A micro servo that turns a light range sensor has to stand upright on a robot's 4 mm acrylic deck. From its vertical output axis, the servo's case runs from x −6.1 to 16.7 and is 12.2 mm wide. Its ears, out to x −10.9 and 21.5, have screw holes at x −8.6 and 19.2 on the centre line; their undersides must sit 18.2 mm above the deck, and the case hangs 15.9 mm below them. The lead leaves the case's end at x −6.1, about 6 mm above the deck, and must stay free. The servo slides in from the front (−y). M2 screws come up from under the deck at the same two x positions, with 1.7 mm left to grip. Indoors; 300 robots a year, one each.

The servo hangs by its ears, so the holder needs two seats at 18.2 mm and a floor on the deck. I fold all of it from one piece of 1.2 mm aluminium.

It is a channel 34.6 mm long and 15.5 mm wide, which leaves 0.45 mm on each side of the case. Both flanges are 12 mm high. At each end of the rear flange a leg 5.5 mm wide rises and is bent forward under an ear. Because both legs stand at the rear, the front stays low and the servo slides in over it. The channel's ends stay open for the lead.

The case clears the floor by 1.1 mm, so the ears alone set its height. Each tab has a 1.7 mm pilot hole for a tapping screw. The floor's two holes are tapped M2, three threads deep, enough for a light sensor and with no nuts under the servo.

The tabs would trap a press brake's punch, so the part is formed over a mandrel.

CAD program (build123d, mm):

```python
"""Pan cradle."""

from build123d import *

UP = (Align.CENTER, Align.CENTER, Align.MIN)
SIDES = (1, -1)  # front flange at -y, rear flange at +y


def grid(columns, rows, dx, dy):
    return [((i - (columns - 1) / 2) * dx, (k - (rows - 1) / 2) * dy) for i in range(columns) for k in range(rows)]


ALU_T = 1.2  # aluminium sheet
PILOT = 1.7
PERF_HOLE = 4
MICRO = dict(length=22.8, width=12.2, ears=32.3, ear_t=2.5, along=27.8, across=0, hole=2.3, up=6.8, down=15.9, axis=6.1, collar=11.6, collar_h=4, cover=5.6, spline=4.8, teeth=21, spline_h=3, screw=2)


def ear_holes(servo):
    return [(x + servo["axis"] - servo["length"] / 2, y) for x, y in grid(2, 2 if servo["across"] else 1, servo["along"], servo["across"])]


PAN_ENDS, PAN_W, PAN_H, PAN_CORNER = (-12, 22.6), 15.5, 12, 5
PAN_HOLES, PAN_HOLE_UP = (-2.5, 6.5, 15.5), 7
PAN_SEAT, PAN_LEG_W, PAN_TAB_END = 18.2, 5.5, -4  # two legs of the rear flange are bent under the servo's ears, and leave the lead's end free
PAN_SCREWS = [(-x, y) for x, y in ear_holes(MICRO)]


def bend(centre, first, second, width, t):
    """A quarter bend of sheet t, with inside radius t, between two radial directions."""
    with BuildPart() as corner:
        with BuildSketch(Plane(centre, x_dir=first, z_dir=Vector(first).cross(Vector(second)))):
            Circle(2 * t)
            Circle(t, mode=Mode.SUBTRACT)
            Rectangle(2 * t, 2 * t, align=Align.MIN, mode=Mode.INTERSECT)
        extrude(amount=width / 2, both=True)
    return corner.part


def channel(t, ends, width, *flanges):
    """A bent U along x, open to +z; each flange is its height and corner radius, the one at -y first."""
    length, middle = ends[1] - ends[0], sum(ends) / 2
    with BuildPart() as u:
        with BuildSketch():
            with Locations((middle, 0)):
                Rectangle(length, width - 4 * t)
        extrude(amount=t)
        for side, (height, corner) in zip(SIDES, flanges):
            add(bend((middle, -side * (width / 2 - 2 * t), 2 * t), (0, 0, -1), (0, -side, 0), length, t))
            with BuildSketch(Plane.XZ.offset(side * (width - t) / 2)) as flange:
                with Locations((middle, height / 2 + t)):
                    Rectangle(length, height - 2 * t)
                if corner:
                    fillet(flange.vertices().group_by(Axis.Y)[-1], corner)
            extrude(amount=t / 2, both=True)
    return u.part


t, start = ALU_T, PAN_W / 2 - 2 * ALU_T
with BuildPart() as u:
    add(channel(t, PAN_ENDS, PAN_W, (PAN_H, PAN_CORNER), (PAN_H, 0)))
    for middle, screw in zip((PAN_ENDS[1] - PAN_LEG_W / 2, PAN_ENDS[0] + PAN_LEG_W / 2), PAN_SCREWS):
        with Locations((middle, (PAN_W - t) / 2, PAN_H)):
            Box(PAN_LEG_W, t, PAN_SEAT - 2 * t - PAN_H, align=UP)
        add(bend((middle, start, PAN_SEAT - 2 * t), (0, 1, 0), (0, 0, 1), PAN_LEG_W, t))
        with BuildSketch(Plane.XY.offset(PAN_SEAT)) as tab:
            with Locations((middle, (start + PAN_TAB_END) / 2)):
                Rectangle(PAN_LEG_W, start - PAN_TAB_END)
            fillet(tab.vertices().group_by(Axis.Y)[0], 1.5)
            with Locations(screw):
                Circle(PILOT / 2, mode=Mode.SUBTRACT)
        extrude(amount=-t)
    with Locations(*PAN_SCREWS):
        Hole(2 / 2, 2 * t)  # M2, for the screws from under the deck
    with BuildSketch(Plane.XZ):
        with Locations(*[(x, PAN_HOLE_UP) for x in PAN_HOLES]):
            Circle(PERF_HOLE / 2)
    extrude(amount=PAN_W, mode=Mode.SUBTRACT)

result = u.part
```
